A depth camera looks out through a slot in a robot's chest, well ahead of the metal brace that holds it. Something has to fill the distance and keep the camera square.

- The brace's front face is flat. The camera's back is parallel to it, 37 mm further forward.
- The camera is 90 x 25 x 25 mm with rounded ends and weighs 72 g. Its back has two M3 threads, 22.5 mm to either side of the middle.
- Two M3 x 45 screws come from behind the brace, through this part, into the camera.
- Landing shocks of about 2.6 g, with each step.
- The part should stay hidden behind the camera.
- One per robot, so 50 a year.

Two loose sleeves would do for the distance, but they'd have to be held in line while the screws go in. One block with both holes stays put and gives the camera a broad seat.

The outline is a 58 x 16 mm slot shape, 37 mm deep, which hides behind the camera's 90 x 25 mm. A 32 x 10 mm opening runs through the middle, where there is nothing to support. It leaves 3 mm walls above and below and 4.8 mm beside the 3.4 mm screw holes.

The shock load is only about 2 N, so PA12 is ample. Printed from powder, the deep holes and the opening come without drilling or a mould, and loose powder falls out at both ends.

The model, in CadQuery:

```python
"""Camera spacer, in its place in the robot: the origin lies midway between the hips, forward is -y and up is +z. The brace's front face is at y = -59."""

import cadquery as cq


def pairs(*spots):
    """Each spot and its mirror image."""
    return [(side * x, y) for x, y in spots for side in (1, -1)]


CLEAR = {2.5: 2.9, 3: 3.4, 4: 4.5, 5: 5.5, 6: 6.6}
SHEET = 3
BRACE_Y = -56
CAMERA_SCREWS = pairs((22.5, 0))
CHEST_CAMERA = (0, -96, 483)  # middle of its back

result = (
    cq.Workplane("XZ", origin=CHEST_CAMERA)
    .slot2D(58, 16)
    .slot2D(32, 10)
    .pushPoints(CAMERA_SCREWS)
    .circle(CLEAR[3] / 2)
    .extrude(CHEST_CAMERA[1] - BRACE_Y + SHEET)
)
```
